This is the minus terminal of a battery well in a toy, where an AA cell is pushed up from below and must touch reliably with at least 1 N while up to 1.5 A flows. With x from the well's middle and z from the floor, the cell's axis is at z 23 and its flat end at x 23.8 for a 50.3 mm cell, though cells vary from 49.2 to 50.5 mm; the end wall has a slot from x 27.0 to 27.4, 5.5 mm wide from z 34.5 to 38.5 and 2.7 mm wide for 1 mm above that, open from below, and a lead is soldered on above z 41. Another cell goes in first, to a place above this one, and its plus pole passes the contact at up to x 24.5. The supply is 200,000 a year.

Cell lengths differ by 1.3 mm, so the contact has to be a spring with more travel than that. A strip 5.4 mm wide and 0.3 mm thick is held in the slot and slants down about 12.5 mm to a crest at the cell's end. It is bent 1.9 mm further than the seated shape shown. Slot play takes about 0.3 of this, and the shortest cell another 1.1, which leaves 0.5 mm and between 1 and 2 N.

The longest cell bends it 1.8 mm when seated, with its flat end at x 24.0. The pole of the upper cell, on its way past at x 24.5, bends it 2.3 mm: 3 × 206,000 × 0.3 × 2.3/(2 × 12.5²) = 1,360 N/mm² at the root. That calls for spring steel hardened to a yield strength of at least 1,500 N/mm², nickel plated for contact and solder.

Below the crest the toe leans away from the cell and leads it in. Small barbs, 0.09 mm proud, bite into the slot, and a tab 2.6 mm wide goes through to the lead. Stamping and bending suit the strip.

CAD program (build123d, mm):

```python
"""Lower contact. Minus terminal of a well: a leaf whose toe leads the cells in."""

import math
from build123d import *

Z = Vector(0, 0, 1)
FRONT = Plane.XZ  # sketches in x and z, extruded toward the robot's front
SIDE = Plane.YZ  # sketches in y and z, extruded toward its left
CELL_Z = (23, 37.5)
CELL_L = 50.3
HOUSING_Z = 16
CONTACT_T, CONTACT_BEND = 0.3, 1.2  # spring strip, and the inner radius of its bends
BLADE = 2.7
WING = 3.8
TAB = 1.3
BARB = 0.09
CONTACT_X, PLUS_X = 27.05, (26.5, 24.8)  # faces of the strips in the end walls' slots, and of the plus contacts of the lower and the upper cell
LOWER_SLOT_Z = (34.5, 38.5)
LOWER_TAB_Z = 43.5


def slope(degrees):
    return math.tan(math.radians(degrees))


def both_sides(points):
    """Half an outline, followed by its mirror image."""
    return [*points, *((-u, v) for u, v in reversed(points) if u)]


def faceted(rings):
    """A solid with flat sides through polygons of as many corners each."""
    sides = [[a[k - 1], a[k], b[k], b[k - 1]] for a, b in zip(rings, rings[1:]) for k in range(len(a))]
    return Solid(Shell([Face(Wire.make_polygon(corners)) for corners in (rings[0], rings[-1], *sides)])).fix()


def grown(points, by):
    """A polygon with its sides moved outward."""
    turn = math.copysign(by, by * sum(a[0] * b[1] - a[1] * b[0] for a, b in zip(points, [*points[1:], points[0]])))
    corners, moved = [Vector(u, v) for u, v in points], []
    for before, corner, after in zip([corners[-1], *corners], corners, [*corners[1:], corners[0]]):
        a, b = (corner - before).cross(Z).normalized(), (after - corner).cross(Z).normalized()
        moved.append(tuple(corner + (a + b) * (turn / (1 + a.dot(b))))[:2])
    return moved


def prism(points, plane, length, draft=0.0):
    """A polygon pushed along its plane's normal (against it for a negative length), narrowing by the draft."""
    rings = (points, 0), (grown(points, -abs(length) * slope(draft)), length)
    return faceted([[plane.from_local_coords((u, v, w)) for u, v in ring] for ring, w in rings])


def at_x(x):
    return SIDE.offset(x)


def barbed(half, z):
    """A tooth on a strip's edge, which bites into its slot against the way out."""
    return [(half, z), (half + BARB, z), (half + BARB, z + 0.4), (half, z + 1.4)]


ROOT_X = CONTACT_X + CONTACT_T / 2
LOWER_CREST_X, BRIDGE_CREST_X = (CELL_L - x + CONTACT_T / 2 for x in PLUS_X)
LOWER_CONTACT = ([(LOWER_CREST_X + 2.6, CELL_Z[0] - 3.3), (LOWER_CREST_X - 0.2, CELL_Z[0] - 1), (ROOT_X, LOWER_SLOT_Z[0] - 0.5), (ROOT_X, LOWER_TAB_Z)],
                 [(BLADE, HOUSING_Z), *barbed(BLADE, LOWER_SLOT_Z[0] + 1.5), (BLADE, LOWER_SLOT_Z[1]), (TAB, LOWER_SLOT_Z[1]), (TAB, LOWER_TAB_Z)])


def contact(line, outline):
    with BuildPart() as strip:
        with BuildSketch(FRONT):
            with BuildLine():
                FilletPolyline(*line, radius=CONTACT_BEND + CONTACT_T / 2)
            trace(line_width=CONTACT_T)
        extrude(amount=WING + 1, both=True)
        add(prism(both_sides(outline), at_x(20), 10), mode=Mode.INTERSECT)
    return strip.part


result = contact(*LOWER_CONTACT)
```
